An indexing table needs a small marker that breaks the beam of a slotted optical switch once a turn. Measure heights from the underside of the table's ring and radii from its axis.

The ring is 70 mm across. Two M2 threads in its side, at height 22.6, lie 10° to either side of the marker's centre line, each pointing straight at the axis. The switch's slot opens towards the table at height 19, and its vertical beam stands at radius 50. Nothing may reach past radius 60.

The fixed housing comes up to height 14.5, and the fixture's face is at 27. The table turns at up to 400 rpm in oil mist. Fixtures and hands will knock the marker now and then; it should give way before the ring's threads do. Build rate is 1,200 a year, one on each table.

It carries no load, so 1 mm sheet is enough, in 304 because of the oil mist. It is laser-cut as a flat T and bent.

The foot has two wings, each folded back by 10°, so that they lie flat on the round ring at the two screws. Their holes are 2.2 mm. The wings are 4.2 mm high and end at 24.7, under the fixture's face.

The blade is folded out from the foot with a 1 mm inside radius. It is 5 mm wide and lies between heights 18.5 and 19.5, in the middle of the slot and 4 mm above the housing. It reaches radius 54, so it covers the beam with 4 mm to spare.

A knock at the tip acts on about 17 mm of blade. At a yield stress near 210 MPa it starts to bend at 5 × 1² / 6 × 210 / 17 ≈ 10 N, which spares the M2 threads. A bent flag is cheap to replace.

The model, in build123d:

```python
"""Home flag. A blade along X on a foot whose two wings lie against the ring. Origin on the ring's rim, in the blade's underside."""

import math
from build123d import *

CLEARANCE = {2: 2.2, 3: 3.4, 4: 4.5, 5: 5.5}
RING_D = 70
FLAG_T, FLAG_BEND_R, FLAG_W, FLAG_REACH, FLAG_CORNER = 1, 1, 5, 54, 1
FLAG_H, FLAG_SCREW_H = 18.5, 22.6  # blade's underside and screws, on the ring
WING_ANGLE, WING_H, WING_END = 10, 4.2, 2.6
FLAG_M = 2
WING_FOLD = RING_D / 2 * math.tan(math.radians(WING_ANGLE / 2))  # from the middle to a fold, and from there to a screw
WING_LOW = FLAG_SCREW_H - FLAG_H - WING_H / 2  # above the blade's underside


def polar(radius, angle):
    return radius * math.cos(math.radians(angle)), radius * math.sin(math.radians(angle))


def radial(angle, radius, z):
    """A place on a cylinder, its z axis pointing outward."""
    return Rot(0, 0, angle) * Pos(radius, 0, z) * Rot(0, 90, 0)


outer = FLAG_BEND_R + FLAG_T
wing_x, wing_y = polar(WING_FOLD + WING_END, 90 + WING_ANGLE)
with BuildPart() as part:
    # Foot
    with BuildSketch(Plane.XY.offset(WING_LOW)):
        with BuildLine():
            face = FilletPolyline((wing_x, -WING_FOLD - wing_y), (0, -WING_FOLD), (0, WING_FOLD), (wing_x, WING_FOLD + wing_y), radius=FLAG_BEND_R)
            offset(face, FLAG_T, side=Side.RIGHT)
        make_face()
    extrude(amount=WING_H)
    for side in (-1, 1):
        with Locations(Pos(-RING_D / 2, 0, 0) * radial(side * WING_ANGLE, RING_D / 2 + FLAG_T, FLAG_SCREW_H - FLAG_H)):
            Hole(CLEARANCE[FLAG_M] / 2, FLAG_T)
    # Bend
    with BuildSketch(Plane.XZ):
        with Locations((outer, outer)):
            Circle(outer)
            Circle(FLAG_BEND_R, mode=Mode.SUBTRACT)
        Rectangle(outer, outer, align=(Align.MIN, Align.MIN), mode=Mode.INTERSECT)
    extrude(amount=FLAG_W / 2, both=True)
    # Blade
    with BuildSketch() as blade:
        with Locations((outer, 0)):
            Rectangle(FLAG_REACH - RING_D / 2 - outer, FLAG_W, align=(Align.MIN, Align.CENTER))
        fillet(blade.vertices().group_by(Axis.X)[-1], FLAG_CORNER)
    extrude(amount=FLAG_T)

result = part.part
```
